Along the sley of an air-jet loom stand 24 small air nozzles that carry the weft across. Each needs a holder that lets the fitter set its height and turn its aim, then fixes it. That makes 9,600 holders a year.

Interfaces, from the nozzle's axis:
- The nozzle is a steel tube of 4 with a 0.5 wall. It stands parallel to the rail's front face, 8 in front of it.
- The rail has a T-slot across the tube's direction, 6 wide at its mouth, in the middle of a face 33 high. An M5 nut slides in it, 3 behind the face. The screw is a socket head M5 x 20, 11 to one side of the tube.
- At the tightest place the neighbours begin 20 to each side of the tube.

The sley shakes the holder at up to about 230 m/s² (1,900 rad/s² x 0.12 m). Lint is everywhere, and setting should need one tool.

One screw does both jobs here: it holds the block on the rail and grips the tube. The block has a reamed hole of 4 for the nozzle, and a slit 1 wide runs from that hole out to the side, across the screw. Tightening draws the slit shut on the tube. Slackened, the same screw frees height and aim.

On the hole's other side only 2 of metal remains, and this neck is the hinge. The block's other corners are rounded by 2, but beside the tube that radius would make the neck run out to nothing at the top and bottom faces. The two corners there have a radius of only 0.5, which leaves 1.5. The screw sits 11 from the tube on the long side, so it has good leverage on the grip.

That leverage is also a danger to the tube. From the neck's middle it is 14 to 3, so the tube feels 4.7 times the screw's pull. At an M5's usual 5 N m, some 5 kN, that is 23 kN on two walls of 0.5 x 28, or 830 MPa, and stainless tube can yield from about 210. It would be squashed oval and no longer turn freely. The screw must therefore be tightened to only 1 N m, with a hexagon key that slips at that torque. Its 1 kN squeezes the tube's walls with some 170 MPa on average, and still holds the block on the rail with some 150 N of friction. But a tube with 0.02 of play in its hole is also bent oval by about as much, and that alone puts some 490 MPa into the wall's surface, past its yield. The hole's sides stop it there; whether the tube still turns freely after repeated tightening must be tried on a first holder.

The block is 23 x 28 x 16. It reaches 4 to one side of the tube and 19 to the other, inside the 20 allowed. The screw's head is sunk 4, which leaves 3.5 under it and lets an M5 x 20 pass right through the nut.

Aluminium keeps it to about 25 g, so the shaking force is only some 6 N. At 9,600 a year it is sawn in slices from bar, then drilled, reamed and slit.

The part in CadQuery (millimetres):

```python
"""Relay holder. Its screw draws the slit shut and so clamps the nozzle at the height and aim that are set.

x = 0 on the nozzle's axis, y = 0 on the rail's face (the axis lies at y = -8), z = 0 in the middle of the T-slot.
"""

import cadquery as cq

SPOT_FACE = {5: 10, 8: 20, 10: 25, 12: 26, 16: 33}
RELAY_SCREW, RELAY_OUT, RELAY_SLIT, SLOT_BLOCK_T, SLOT_SEAT = 11, 8, 1, 16, 12
RELAY_TUBE = (4, 0.5)
CLEAR = {3: 3.2, 4: 4.5, 5: 5.5, 6: 6.6, 8: 9, 10: 11, 12: 13.5, 16: 17.5}


def slot_block(x0, x1, screw):
    return (
        cq.Workplane("XZ")
        .center((x0 + x1) / 2, 0)
        .rect(x1 - x0, 28)
        .extrude(SLOT_BLOCK_T)
        .edges("|Y and >X")
        .fillet(2)
        .edges("|Y and <X")
        .fillet(0.5)  # beside the tube, where 2 would cut through the neck
        .faces("<Y")
        .workplane(origin=(screw, 0, 0))
        .cboreHole(CLEAR[5], SPOT_FACE[5], SLOT_BLOCK_T - SLOT_SEAT)
    )


tube = cq.Workplane("XY", origin=(0, -RELAY_OUT, 0)).circle(RELAY_TUBE[0] / 2).extrude(14, both=True)
slit = cq.Workplane("XY", origin=(0, -RELAY_OUT, 0)).box(19, RELAY_SLIT, 28, centered=(False, True, True))

result = slot_block(-4, 19, RELAY_SCREW).cut(tube).cut(slit)
```
